Close the underside of a micro servo's case and keep hold of its lead. Heights are from the outer floor, z 0, at the middle of the body; mm.

- Case above: 12 x 22.8, corners 0.7, underside at z 3.5. Centre the cover on its inner faces at x ±5 and y -1.2, and on the two that cut off its +y corners at 45°, 4.6 from the output axis at x 0, y 5.4. The +y end wall's inner face is at y 10.4.
- Circuit board: z 1.2 to 2.0, 9.5 wide, its ends rounded 4.75 about x 0, y ±5.4 and cut off at y -10 and 8.9, with side notches in to x ±4.05 between y -1.5 and 0.2, their corners 0.5. Solder points reach down to z 1.0; none lies in the corners beyond both x ±2.3 and y ±7.7.
- Motor: 10 round with flats at x ±4, centred at y -5.4, from z 2.1 upward.
- Four 1.2 screws at x ±4.45, y ±9.85 enter from below; heads 2.2 across and 0.55 high, not to stand proud.
- Lead: three 1.2 cores side by side, leaving at the +y end just under the case. A tug must not reach the solder.
- Dry dust, -15 to +60 °C.
- 50,000 a year.

A shallow tray with small features on both faces suits injection moulding in PA6-GF30, parted at the rim. The floor is 0.8 mm thick, which leaves 0.2 mm under the solder points.

The screw heads sit in corner reliefs 0.6 mm deep. That would leave only 0.2 mm of floor beside each screw boss, so pads inside bring it to 0.5 mm and end 0.1 mm under the board. The bosses are solid up to the case, so the clamping force passes straight through.

Four posts rise 0.8 mm into the case and centre the cover, with 0.05 mm of play at each face. The two side posts stand in the board's notches with 0.3 mm to spare, and 0.25 mm at the notches' rounded corners.

The lead's notch is 3.8 mm wide and 1.2 mm deep. A round rib takes 0.25 mm of that depth and squeezes the cores by a fifth against the case.

CAD program (CadQuery, mm):

```python
"""Bottom cover."""

from math import sqrt
import cadquery as cq

WIDTH, LENGTH, CORNER = 12, 22.8, 0.7
LOWER_JOINT = 3.5
DRAFT, EDGE = 1, 0.2
WALL, CASE_WALL = 0.8, 1
FIT = 0.05  # a side, at spigots and pockets
BAY_R = WIDTH / 2 - CASE_WALL
ROOM_R = BAY_R + FIT
MOTOR_CENTRES, PIN_CENTRES = 5.1, 5.7
OUTPUT_Y = 5.4
PIN_Y = OUTPUT_Y - PIN_CENTRES
MOTOR_Y = PIN_Y - MOTOR_CENTRES
DECK_Z = 14.1
SCREW_X = 4.45
SCREW_Y = 9.85
SCREW_HOLE = 1.3
SCREW_BOSS_R = 1.2
SCREWS = [(sx * SCREW_X, sy * SCREW_Y) for sx in (-1, 1) for sy in (-1, 1)]
RELIEF, RELIEF_DEPTH = 2.9, 0.6
RELIEF_R = RELIEF - (WIDTH / 2 - SCREW_X)  # concentric with the screw
SPIGOT_HEIGHT, SPIGOT_WIDTH, END_POST_X = 0.8, 1, (1.9, 3.5)
POST_GAP = 0.3  # between a side post and its notch in the board
SADDLE_Y, LEDGE = -1.2, 4.6  # end of the motor's saddles; screw ports' faces from the output axis
VOID_R, GLUE_LINE = 0.4, 0.1  # corners of the void in the case above; room round the motor
MOTOR_D = 10
MOTOR_FLATS = 8
MOTOR_LENGTH = 12
MOTOR_Z = DECK_Z - MOTOR_LENGTH
FILM = 0.1
BOARD_THICK = 0.8
BOARD_ENDS = (-10, 8.9)
BOARD_TOP = MOTOR_Z - FILM
BOARD_Z = BOARD_TOP - BOARD_THICK
BOARD_NOTCH_X = 4.05
CORE_D = 1.2
LEAD_NOTCH = (3 * CORE_D + 0.2, CORE_D)
GRIP_HEIGHT = 0.25  # a rib in the notch squeezes the lead by a fifth


def level(z):
    return cq.Workplane("XY", origin=(0, 0, z))


def corners(r, z, height):
    """The four corners of the case, out to r from their screws."""
    return (
        level(z)
        .rarray(2 * (SCREW_X + RELIEF), 2 * (SCREW_Y + RELIEF), 2, 2)
        .rect(2 * (RELIEF + r), 2 * (RELIEF + r))
        .extrude(height)
        .edges("|Z")
        .fillet(r)
    )


def cover_room():
    """The room in the cover, between its four screw bosses."""
    return (
        cq.Sketch()
        .rect(2 * ROOM_R, 2 * (OUTPUT_Y + ROOM_R))
        .rarray(2 * (SCREW_X + RELIEF), 2 * (SCREW_Y + RELIEF), 2, 2)
        .rect(2 * (RELIEF + SCREW_BOSS_R), 2 * (RELIEF + SCREW_BOSS_R), mode="s")
        .reset()
        .vertices("not (<X or >X or <Y or >Y)")
        .fillet(SCREW_BOSS_R)
        .reset()
        .vertices("<X or >X or <Y or >Y")
        .fillet(VOID_R)
        .reset()
    )


def motor_section(grow=0):
    return (
        cq.Sketch()
        .circle(MOTOR_D / 2 + grow)
        .rect(MOTOR_FLATS + 2 * grow, 2 * MOTOR_D, mode="i")
    )


def drafted(outline, z0, z1, edge):
    """A drafted step from z0 down to z1, with its far edge rounded."""
    return (
        level(z0)
        .placeSketch(outline)
        .extrude(z1 - z0, taper=DRAFT)
        .faces("<Z")
        .edges()
        .fillet(edge)
    )


def case_outline(length=LENGTH):
    return cq.Sketch().rect(WIDTH, length).vertices().fillet(CORNER).reset()


body = drafted(case_outline(), LOWER_JOINT, 0, EDGE)
room = drafted(cover_room(), LOWER_JOINT, WALL, EDGE)
walls = level(0).rect(2 * (ROOM_R + EDGE), 2 * (OUTPUT_Y + ROOM_R + EDGE)).extrude(LOWER_JOINT)
cover = body.cut(room)

# Room for the motor's brush cap
motor = (
    cq.Workplane("XY", origin=(0, MOTOR_Y, BOARD_TOP))
    .placeSketch(motor_section(GLUE_LINE + FIT))
    .extrude(LOWER_JOINT)
)
cover = cover.cut(motor)

# Pads over the reliefs, just under the board
pads = corners(RELIEF_R + WALL, RELIEF_DEPTH, BOARD_Z - GLUE_LINE - RELIEF_DEPTH)
cover = cover.union(pads.intersect(walls))

# Four posts that end as spigots in the middle case
side_x, side_y = BOARD_NOTCH_X + POST_GAP, SADDLE_Y + FIT
end_x, end_y = END_POST_X[0], BOARD_ENDS[1] + EDGE
posts = (
    level(RELIEF_DEPTH)
    .pushPoints([(side * (side_x + CASE_WALL / 2), side_y + SPIGOT_WIDTH / 2) for side in (-1, 1)])
    .rect(CASE_WALL, SPIGOT_WIDTH)
    .pushPoints([(side * sum(END_POST_X) / 2, end_y + CASE_WALL) for side in (-1, 1)])
    .rect(END_POST_X[1] - END_POST_X[0], 2 * CASE_WALL)
    .extrude(LOWER_JOINT - RELIEF_DEPTH)
    .intersect(walls)
)
cover = cover.union(posts)

spigot_x, spigot_r = BAY_R - FIT, VOID_R - FIT
leg = OUTPUT_Y + sqrt(2) * (LEDGE - FIT) - end_x - end_y  # the end spigots stop short of the screw ports' faces
spigots = (
    level(LOWER_JOINT)
    .moveTo(side_x, side_y)
    .lineTo(spigot_x - spigot_r, side_y)
    .tangentArcPoint((spigot_x, side_y + spigot_r), relative=False)
    .lineTo(spigot_x, side_y + SPIGOT_WIDTH)
    .lineTo(side_x, side_y + SPIGOT_WIDTH)
    .close()
    .polyline([(end_x, end_y), (end_x + leg, end_y), (end_x, end_y + leg)])
    .close()
    .extrude(SPIGOT_HEIGHT)
    .faces(">Z")
    .edges()
    .chamfer(EDGE)
)
cover = cover.union(spigots).union(spigots.mirror("YZ"))

# Reliefs for the screw heads, and their holes
cover = cover.cut(corners(RELIEF_R, 0, RELIEF_DEPTH))
cover = cover.cut(level(0).pushPoints(SCREWS).circle(SCREW_HOLE / 2).extrude(LOWER_JOINT))

# Notch for the lead, with a round rib that pinches it against the middle case
notch_plane = cq.Workplane("YZ", origin=(0, LENGTH / 2 - CASE_WALL / 2, LOWER_JOINT - LEAD_NOTCH[1]))
rib = notch_plane.circle(GRIP_HEIGHT).extrude(LEAD_NOTCH[0] / 2, both=True)
notch = (
    notch_plane.center(0, LEAD_NOTCH[1] / 2)
    .rect(2 * CASE_WALL, LEAD_NOTCH[1])
    .extrude(LEAD_NOTCH[0] / 2, both=True)
    .cut(rib)
)
result = cover.cut(notch)
```
